A user opens a patio umbrella by turning this crank on the back of its winch. Datum: the end face of the winch's spool, z = 0, with z pointing away from the winch.

1. Shaft: hexagon, 10 mm across flats. Its 18 mm head seats at z = 15 and clamps the crank against the spool's end.
2. The winch case is 88 mm across, its flat back at z = -0.5. The crank must not rub on it.
3. A turning grip, 45 mm long, is carried on an 8 mm rivet parallel to the shaft, on the outer side.
4. Paying out cord takes 3.7 N m. The hand force must stay under 50 N.
5. Used outdoors with wet hands.
6. 40,000 a year.

3.7 N m at under 50 N needs a radius of at least 74 mm. I take 90 mm, which brings the hand force down to 41 N.

The crank is moulded in PA6-GF30 as a trough, open toward the winch: a 3 mm roof and side walls of about 2.7 mm, 12 mm deep overall. With 50 N at the grip, bending puts only about 3 MPa into the arm's root. The hand pulls about 24 mm outside the roof's middle, though, and this 1.2 N m twists the open trough, which adds about 9 MPa of shear in the roof. PA6-GF30 bears several times that even when moist, so mould filling and stiffness set the walls, not strength.

Only the hub boss, 18 mm across at its end, reaches down to z = 0 and bears on the spool. The arm's rim stops at z = 3, which leaves 3.5 mm to the case.

The hexagon hole is 10.2 mm, with about 3.2 mm of wall at its corners and a slight draft. An 8 mm long boss with an 8.2 mm hole carries the grip's rivet. The arm narrows toward the grip.

CAD program (CadQuery, mm):

```python
"""Crank."""

from math import radians, tan
import cadquery as cq

DRAFT, CORE_DRAFT = 1, 0.6
HEX_HOLE = 10.2
CRANK_R = 90
CRANK_H = 15
CRANK_LIFT = 3
CRANK_BOSS = 8
GRIP_RIVET_D = 8


def cone(radius, start, end, draft=DRAFT):
    """Round boss or core that narrows from z = start toward z = end."""
    end_radius = radius - abs(end - start) * tan(radians(draft))
    return (
        cq.Workplane("XZ")
        .polyline([(0, start), (radius, start), (end_radius, end), (0, end)])
        .close()
        .revolve(360, (0, 0), (0, 1))
    )


def hexagon(across, start, end, draft=0):
    end_across = across - 2 * (end - start) * tan(radians(draft))
    return (
        cq.Workplane("XY", origin=(0, 0, start))
        .polygon(6, across, circumscribed=True)
        .workplane(offset=end - start)
        .polygon(6, end_across, circumscribed=True)
        .loft(ruled=True)
        .rotate((0, 0, 0), (0, 0, 1), 30)
    )


outline = (
    cq.Sketch()
    .circle(17)
    .push([(CRANK_R, 0)])
    .circle(10.5)
    .reset()
    .polygon([(2, -16.8), (CRANK_R + 1, -10.4), (CRANK_R + 1, 10.4), (2, 16.8), (2, -16.8)])
    .clean()
)
pocket = (
    cq.Sketch()
    .circle(14.3)
    .push([(CRANK_R, 0)])
    .circle(7.8)
    .reset()
    .polygon([(2, -14.1), (CRANK_R + 0.6, -7.7), (CRANK_R + 0.6, 7.7), (2, 14.1), (2, -14.1)])
    .clean()
)

base = cq.Workplane("XY", origin=(0, 0, CRANK_LIFT))
crank = base.placeSketch(outline).extrude(CRANK_H - CRANK_LIFT, taper=DRAFT)
crank = crank.cut(base.placeSketch(pocket).extrude(CRANK_H - CRANK_LIFT - 3, taper=DRAFT))
crank = crank.union(cone(9.3, CRANK_H - 1, 0))
crank = crank.union(cone(8.5, CRANK_H - 1, CRANK_H - CRANK_BOSS).translate((CRANK_R, 0, 0)))
crank = crank.cut(hexagon(HEX_HOLE, 0, CRANK_H, -CORE_DRAFT))
crank = crank.cut(
    cq.Workplane("XY").center(CRANK_R, 0).circle((GRIP_RIVET_D + 0.2) / 2).extrude(50, both=True)
)

result = crank
```
